Everything that turns in a 5000 rpm servo motor sits on this piece, which delivers 11.1 Nm peak and bears 720 N radial at 20 mm ahead of the mounting face; 5,000 a year, in dry air. In mm behind that face, the output end is 16 j6, reaches -40 and is tapped M5; a seal may run on a 17 land from -2.3 to 4.7, a 17 x 12 bearing lies at 8 to 20, held from ahead by a 0.3 shim and a DIN 471 17 circlip, and a rotor core with end rings, bore 20, at 29 to 111.65. A brake hub, bore 18, lies at 113 to 129 with a 6 x 6 x 14 key and a DIN 471 18 circlip behind, then come a brake bore of 22 from 136 to 158.2, a 15 x 11 bearing at 159.2 and an encoder on a 1:10 taper, 12 across at 175, 10 long, with an M4 screw.

From the 23 mm collar the diameters fall toward each end, so every part slides on from its own side: 20.03, 17.98, 17.8, 15 and 12 mm to the rear, 17 and 16 to the front. The collar is the shoulder for both the front bearing and the rotor core.

C45 is strong enough. The weakest place is the 16.2 mm groove of the front circlip, where 720 N x 27.8 mm / 417 mm³ gives 48 MPa in bending and 11,100 N mm / 835 mm³ gives 13 MPa in torsion. Together they come to 53 MPa, with ample room for the notch effect.

The seal's land needs more than plain C45. At 5000 rpm it runs at 4.5 m/s, where a seal lip needs about 55 HRC, and plain C45 has only about 200 HB. On every shaft the land is therefore induction-hardened to at least 55 HRC from -2.5 to 5 mm before it is ground, so any motor can take the seal.

The shaft is turned and the seal's land hardened, then the output end, journals and hub seat are ground between centres, so they run true together. A 1.5 mm relief at the front step lets the wheel run out. The shoulders at 20, 113 and 159.2 mm have no relief. No wheel can grind a sharp corner there, and the one at 20 mm bears 49 MPa in bending, which a sharp corner would multiply. So the two bearing shoulders have a corner radius of 0.3 mm, which clears the bearings' 0.6 mm chamfers, and the hub's shoulder has one of 0.2 mm, which clears the hub's 0.3 mm chamfer. The core seat is knurled straight and grips 0.03 mm over the bore, without a keyway in the sheets. The hub does get a keyway, 3.5 mm deep, because it has to slide on.

The part in CadQuery (millimetres):

```python
"""Shaft."""

import math
import cadquery as cq

LEAD_IN, RING_EDGE = 0.5, 0.3
FRONT_BEARING, FRONT_BEARING_AT = (17, 40, 12, 24.4), 8  # 6203 with C3 clearance, the fixed one
REAR_BEARING, REAR_BEARING_AT = (15, 35, 11, 21.4), 159.2  # 6202, free to slide 1 each way
JOURNAL_TIGHT = 0.005
FRONT_BEARING_END = FRONT_BEARING_AT + FRONT_BEARING[2]
SHAFT_CLIP = (16.2, 1, 2.3, 3.8)  # DIN 471 17
HUB_CLIP = (17, 1.2, 2.4, 3.9)  # DIN 471 18
CLIP_PLAY = 0.1
SHAFT_SHIM = (24, 17.1, 0.3)
STACK_AT = 32
CORE_BORE = 20
END_RING_T = 3
SHAFT_D, SHAFT_TIP_AT, SHAFT_STEP_AT, TIP_CHAMFER = 16, -40, -3, 0.7
TIP_THREAD, TIP_THREAD_L, TIP_SINK_D = 5, 12.5, 6.4
STEP_RELIEF_D, STEP_RELIEF_W = 15.6, 1.5
COLLAR_D, CORE_SEAT_D, HUB_SEAT_D, WAIST_D = 23, CORE_BORE + 0.03, 17.98, 17.8  # the core seat is knurled straight
BEARING_CORNER_R, HUB_CORNER_R = 0.3, 0.2  # at the ground shoulders, inside the chamfers of the bearings and the hub
CONE_AT, CONE_L, CONE_D, CONE_TAPER, CONE_THREAD_L = 175, 10, 12, 10, 12  # the encoder's 1:10 taper
CONE_END_D = CONE_D - (CONE_L - RING_EDGE) / CONE_TAPER  # where the chamfer begins
SHAFT_END_AT = CONE_AT + CONE_L
KEY_W = 6
KEY_L = 14
KEY_SEAT_DEPTH = 3.5
HUB_BORE = 18
HUB_L = 16
HUB_AT = 113


def lean(depth, angle):
    return depth * math.tan(math.radians(angle))


def turned(points):
    """A round piece about the z axis, from points of radius and z."""
    return cq.Workplane("XZ").polyline(points).close().revolve(360, (0, 0, 0), (0, 1, 0))


def drill_depth(d, thread_l):
    """How deep a blind thread's core hole goes at full diameter."""
    return thread_l + 2 * PITCH[d]


PITCH = {3: 0.5, 4: 0.7, 5: 0.8, 6: 1}


def tapped_hole(d, thread_l, sink):
    """A countersunk blind thread from z = 0 down, with its core hole and the drill's point."""
    core, depth = (d - PITCH[d]) / 2, drill_depth(d, thread_l)
    return turned([(0, 0), (sink / 2, 0), (d / 2, -lean((sink - d) / 2, 60)), (d / 2, -thread_l),
                   (core, -thread_l), (core, -depth), (0, -depth - lean(core, 20))])


def is_corner(edge, places):
    """Whether an edge is a circle about the axis at one of the places, given as radius and z."""
    return edge.geomType() == "CIRCLE" and any(
        abs(edge.radius() - r) < 1e-3 and abs(edge.Center().z - z) < 1e-3 for r, z in places)


HUB_END, COLLAR_END = HUB_AT + HUB_L, STACK_AT - END_RING_T
FRONT_JOURNAL_R, REAR_JOURNAL_R = ((bearing[0] + JOURNAL_TIGHT) / 2 for bearing in (FRONT_BEARING, REAR_BEARING))
# The seal's land is induction-hardened to at least 55 HRC from -2.5 to 5 before it is ground
SHAFT_FRONT = [
    (SHAFT_D / 2 - TIP_CHAMFER, SHAFT_TIP_AT), (SHAFT_D / 2, SHAFT_TIP_AT + TIP_CHAMFER), (SHAFT_D / 2, SHAFT_STEP_AT),
    (FRONT_JOURNAL_R - 0.15, SHAFT_STEP_AT), (FRONT_JOURNAL_R, SHAFT_STEP_AT + 0.4),
    (FRONT_JOURNAL_R, FRONT_BEARING_END),
    (COLLAR_D / 2 - LEAD_IN, FRONT_BEARING_END), (COLLAR_D / 2, FRONT_BEARING_END + LEAD_IN)]
SHAFT_REAR = [
    (CONE_END_D / 2 - RING_EDGE, SHAFT_END_AT), (CONE_END_D / 2, SHAFT_END_AT - RING_EDGE),
    (CONE_D / 2, CONE_AT), (CONE_D / 2, CONE_AT - 1.5),
    (REAR_JOURNAL_R - LEAD_IN, CONE_AT - 1.5), (REAR_JOURNAL_R, CONE_AT - 2.5),
    (REAR_JOURNAL_R, REAR_BEARING_AT), (WAIST_D / 2, REAR_BEARING_AT), (WAIST_D / 2, HUB_END + 4),
    (HUB_SEAT_D / 2, HUB_END + 3), (HUB_SEAT_D / 2, HUB_AT),
    (CORE_SEAT_D / 2 - 0.3, HUB_AT), (CORE_SEAT_D / 2, HUB_AT - 1.5), (CORE_SEAT_D / 2, COLLAR_END), (COLLAR_D / 2, COLLAR_END)]
BEARING_CORNERS = [(FRONT_JOURNAL_R, FRONT_BEARING_END), (REAR_JOURNAL_R, REAR_BEARING_AT)]
HUB_CORNERS = [(HUB_SEAT_D / 2, HUB_AT)]
SHAFT_CLIP_AT = FRONT_BEARING_AT - SHAFT_SHIM[2] - SHAFT_CLIP[1]
SHAFT_GROOVES = [(SHAFT_CLIP[0], SHAFT_CLIP_AT, SHAFT_CLIP_AT + SHAFT_CLIP[1] + CLIP_PLAY),
                 (HUB_CLIP[0], HUB_END, HUB_END + HUB_CLIP[1] + CLIP_PLAY),
                 (STEP_RELIEF_D, SHAFT_STEP_AT - STEP_RELIEF_W, SHAFT_STEP_AT)]
KEY_AT, KEY_FLOOR = HUB_AT + HUB_L / 2, HUB_BORE / 2 - KEY_SEAT_DEPTH

shaft = (
    turned([(0, SHAFT_TIP_AT), *SHAFT_FRONT, *SHAFT_REAR[::-1], (0, SHAFT_END_AT)])
    .edges().filter(lambda e: is_corner(e, BEARING_CORNERS)).fillet(BEARING_CORNER_R)
    .edges().filter(lambda e: is_corner(e, HUB_CORNERS)).fillet(HUB_CORNER_R)
)

for d, z0, z1 in SHAFT_GROOVES:
    shaft = shaft.cut(cq.Workplane("XY", origin=(0, 0, z0)).circle(COLLAR_D / 2).circle(d / 2).extrude(z1 - z0))

key_seat = cq.Workplane("XZ", origin=(0, KEY_FLOOR, KEY_AT)).slot2D(KEY_L, KEY_W, 90).extrude(-KEY_W)
tip_hole = (
    tapped_hole(TIP_THREAD, TIP_THREAD_L, TIP_SINK_D)
    .rotate((0, 0, 0), (1, 0, 0), 180)
    .translate((0, 0, SHAFT_TIP_AT))
)
cone_hole = tapped_hole(4, CONE_THREAD_L, TIP_THREAD).translate((0, 0, SHAFT_END_AT))

result = shaft.cut(key_seat).cut(tip_hole).cut(cone_hole)
```
